The moving carriage of a miniature screw-driven slide. Sizes in mm, from the screw axis.

- Screw: steel, 2.7 over the crests, 2.1 at the root, four starts, right-handed, pitch 0.6, 60° thread.
- Guide: ground steel rod, 2.5, parallel to the screw and 7.8 away.
- Load: a fork 1.5 thick with a 3.2 slot, on a 3.1 round pin; fork centred 12.1 out on the rod's side, 1.4 above the axis.
- Thrust 3.8 N at the fork, 20 N from a finger.
- Lost motion at the fork: 0.25 at most.
- Travel 30 between stop faces 35.4 apart.
- Floor 2.5 below the axis. Under the rod, 2 wide lips stand 0.45 past each stop, up to 1.9 below the rod's axis.
- At one stop a block stands 0.2 past the face, from 1.95 to 4 off the axis and up to 3.1 above it.
- At the other stop a boss round the screw, 5 across and carried down to the floor, stands 0.7 past the face.
- The moulds available can't unscrew. 200,000 a year, greased.

Acetal slides well on greased steel, and one moulding can hold nut, guide and pin. As no mould unscrews, the nut forms round a loose threaded core that leaves with the shot and is spun out.

The twist between screw and fork is carried by the guide bore, so length matters there. The bar is 3.9 mm thick, and a hub adds 1 mm round the rod; less a 0.1 mm lead-in, that gives 4.8 mm of guide. The bore is reamed to 2.53 mm: 2 x 0.03/4.8 x 12.1 = 0.15 mm of lost motion at the fork. The nut's flanks add 0.06 mm.

A well under the middle of the bore stores grease. A 0.4 mm relief round the nut clears the block, and notches pass over the lips. Coring between nut and guide avoids a thick lump that would sink.

At 20 N the pin's root sees 20 x 1.0/2.92 = 7 MPa.

The part in build123d (millimetres):

```python
"""Slider. Its origin is on the screw's axis, in the middle of the nut.

x runs along the screw, away from the stop with the block; the rod lies toward -y, and z is up.
SLIDER_Z, PIN_Z and CORING_TOP are heights from a base that lies AXIS_Z below the screw's axis.
"""

import math
from build123d import *

AXIS_Z = 4.1
ROD_Y = -7.8
DRAFT = 1
FINE_LEAD_IN = 0.1  # where a wall or a guide has no room for more
END_PLAY = 0.05
ROOM_R = 0.5
MARK_DEPTH = 0.05
ROD_D = 2.5
COLLAR_D = 4.4
KEEPER_W, KEEPER_T, KEEPER_H, KEEPER_GAP = 2.0, 0.4, 0.3, 0.15  # the stops are collars on the rod; a lip over the foot of each keeps it in place
KEEPER_TOP = KEEPER_H - COLLAR_D / 2
THREAD_D = 2.7
PITCH, STARTS = 0.6, 4
LEAD = PITCH * STARTS
THREAD_DEPTH, THREAD_ROOT_W, THREAD_ANGLE = 0.3, 0.14, 60
SLIDER_X = (-2.0, 1.9)
SLIDER_Y = (-11.1, 3.2)
SLIDER_Z = (1.9, 8.0)
SLIDER_R, SLIDER_TAPER = 1.0, (1.2, 0.3, 0.1)  # the pin end narrows: length, on the -x side, on the +x side
RELIEF_DEPTH, RELIEF_Y = 0.4, (-3.4, -4.2)  # how far the relief runs toward the rod, above and below the axis; the block reaches farther below
LIP_Y, LIP_H = -1.9, 0.6
NUT_BOSS_D = 3.8
HUB_D, HUB_L = 4.5, 1.0
PIN_D, PIN_TIP_Y, PIN_Z, PIN_R = 3.1, -13.0, 5.5, 0.3
PIN_X = (SLIDER_X[0] + RELIEF_DEPTH + SLIDER_X[1]) / 2
DIMPLE_Y, DIMPLE_D, DIMPLE_DEPTH = -4.15, 1.3, 0.35
SLIDER_MARK_Y, SLIDER_MARK_D = (-8.0, 1.8), 2.2
GUIDE_PLAY = 0.03  # the guide bore is reamed
WELL_X, WELL_D = (SLIDER_X[0] + SLIDER_X[1] + HUB_L) / 2, 1.6  # a well under the middle of the guide bore keeps grease on the rod
NUT_BORE, NUT_PLAY, CREST_PLAY = 2.24, 0.03, 0.16  # a full thread; play on each flank, and on the crests' diameter
NUT_MOUTH_D, NUT_MOUTH_ANGLE = 3.1, 110
CORING, CORING_TOP = (-0.8, 0.9, -5.6, -2.4), 6.7


def along_x(x, y=0, z=AXIS_Z, turn=0):
    """The place of a piece whose own z lies along the product's x."""
    return Pos(x, y, z) * Plane.YZ.location * Rot(0, 0, turn)


def patch(x0, x1, y0, y1, radius=0):
    """A rectangle between limits."""
    with BuildSketch() as face:
        with Locations(((x0 + x1) / 2, (y0 + y1) / 2)):
            Rectangle(x1 - x0, y1 - y0)
        if radius:
            fillet(face.vertices(), radius)
    return face.sketch


def slope(angle):
    return math.tan(math.radians(angle))


def under_rod(width, top):
    """A post under the rod, seen along it."""
    return patch(ROD_Y - width / 2, ROD_Y + width / 2, -AXIS_Z, top)


def thread_turn(root_r, root_w, top_r):
    """One turn of one start, from z = 0: a trapezoid that widens outward, swept along the helix."""
    top_w = root_w + 2 * (top_r - root_r) * slope(THREAD_ANGLE / 2)
    with BuildPart() as turn:
        with BuildLine():
            path = Helix(LEAD, LEAD, root_r)
        with BuildSketch(Plane.XZ):
            Polygon((root_r, -root_w / 2), (top_r, -top_w / 2), (top_r, top_w / 2), (root_r, root_w / 2), align=None)
        sweep(path=path, is_frenet=True)
    return turn.part


def thread_places(z0, z1):
    """For each start, the places of the turns that reach between z0 and z1."""
    crests = range(math.floor((z0 - LEAD) / PITCH), math.ceil(z1 / PITCH) + 1)
    return [[(0, 0, k * PITCH) for k in crests if k % STARTS == start] for start in range(STARTS)]


def nut_room():
    """What the nut's thread leaves free, along z like the screw."""
    x0, x1 = SLIDER_X[0] - PITCH / 2, SLIDER_X[1] + PITCH / 2
    radius = (THREAD_D + CREST_PLAY) / 2
    depth = NUT_BORE / 2 - (THREAD_D / 2 - THREAD_DEPTH)
    ridge = thread_turn(NUT_BORE / 2, THREAD_ROOT_W + 2 * depth * slope(THREAD_ANGLE / 2) - 2 * NUT_PLAY, radius + END_PLAY)
    with BuildPart() as room:
        with BuildSketch(Plane.XY.offset(x0)):
            Circle(radius)
        extrude(amount=x1 - x0)
        for places in thread_places(x0, x1):
            with Locations(*places):
                add(ridge, mode=Mode.SUBTRACT)
    return room.part


guide_d = ROD_D + GUIDE_PLAY

x0, x1 = SLIDER_X
y0, y1 = SLIDER_Y
z0, z1, pin_z = SLIDER_Z[0] - AXIS_Z, SLIDER_Z[1] - AXIS_Z, PIN_Z - AXIS_Z
lean = (pin_z - z0) * slope(DRAFT)
with BuildPart() as slider:
    with BuildSketch(Plane.YZ.offset(x0)) as outline:
        Polygon((y0 + lean, z0), (y1 - lean, z0), (y1, pin_z), (y1, z1), (y0, z1), (y0, pin_z), align=None)
        fillet([outline.vertices().sort_by_distance((y0, z))[0] for z in (z0, z1)], SLIDER_R)
    extrude(amount=x1 - x0)
    with BuildSketch(Plane.XY):
        Polygon((x0, y0 + SLIDER_TAPER[0]), (x0, y0), (x0 + SLIDER_TAPER[1], y0), align=None)
        Polygon((x1, y0 + SLIDER_TAPER[0]), (x1 - SLIDER_TAPER[2], y0), (x1, y0), align=None)
    extrude(amount=z1, both=True, mode=Mode.SUBTRACT)
    # Relief for the bearing block, round the nut's boss
    with BuildSketch(Plane.YZ.offset(x0)):
        add([patch(RELIEF_Y[0], y1, 0, z1), patch(RELIEF_Y[1], y1, z0, 0)])
        add(patch(RELIEF_Y[0], LIP_Y, z1 - LIP_H, z1), mode=Mode.SUBTRACT)
        Circle(NUT_BOSS_D / 2, mode=Mode.SUBTRACT)
    extrude(amount=RELIEF_DEPTH, mode=Mode.SUBTRACT)
    # The hub lengthens the guide
    with BuildSketch(Plane.YZ.offset(PIN_X)):
        with Locations((ROD_Y, 0)):
            Circle(HUB_D / 2)
        add(patch(y0, y1, z0, z1), mode=Mode.INTERSECT)
    extrude(amount=x1 + HUB_L - PIN_X)
    # Notches that pass over the collars' lips
    for x, way in ((x0, 1), (x1 + HUB_L, -1)):
        extrude(Plane.YZ.offset(x) * under_rod(KEEPER_W + 4 * KEEPER_GAP, KEEPER_TOP + KEEPER_GAP), way * (END_PLAY + KEEPER_T + KEEPER_GAP), mode=Mode.SUBTRACT)
    # The pin that takes the load
    with BuildSketch(Plane.XZ.offset(-y0 - SLIDER_R)):
        with Locations((PIN_X, pin_z)):
            Circle(PIN_D / 2)
    extrude(amount=y0 + SLIDER_R - PIN_TIP_Y)
    fillet(slider.faces().sort_by(Axis.Y)[0].edges(), PIN_R)
    # Dimple and the two round marks
    dimple_r = (DIMPLE_D ** 2 / 4 + DIMPLE_DEPTH ** 2) / (2 * DIMPLE_DEPTH)
    with Locations((PIN_X, DIMPLE_Y, z1 + dimple_r - DIMPLE_DEPTH)):
        Sphere(dimple_r, rotation=(90, 0, 0), mode=Mode.SUBTRACT)
    with Locations(*[(PIN_X, y, z1) for y in SLIDER_MARK_Y]):
        Cylinder(SLIDER_MARK_D / 2, 2 * MARK_DEPTH, mode=Mode.SUBTRACT)
    # Guide bore, grease well and coring
    with Locations(along_x(x0, ROD_Y, 0) * Rot(180, 0, 0)):
        CounterSinkHole(guide_d / 2, (ROD_D + GUIDE_PLAY) / 2 + FINE_LEAD_IN, x1 + HUB_L - x0, 90)
    with BuildSketch():
        with Locations((WELL_X, ROD_Y)):
            Circle(WELL_D / 2)
    extrude(amount=z0, mode=Mode.SUBTRACT)
    extrude(Plane.XY.offset(z0) * patch(*CORING, ROOM_R), CORING_TOP - SLIDER_Z[0], taper=DRAFT, mode=Mode.SUBTRACT)
    # The nut, countersunk at both ends
    add(Plane.YZ.location * nut_room(), mode=Mode.SUBTRACT)
    with Locations(along_x(x0, 0, 0) * Rot(180, 0, 0), along_x(x1, 0, 0)):
        CounterSinkHole(NUT_BORE / 2 - FINE_LEAD_IN, NUT_MOUTH_D / 2, NUT_BORE / 2, NUT_MOUTH_ANGLE)

result = slider.part
```
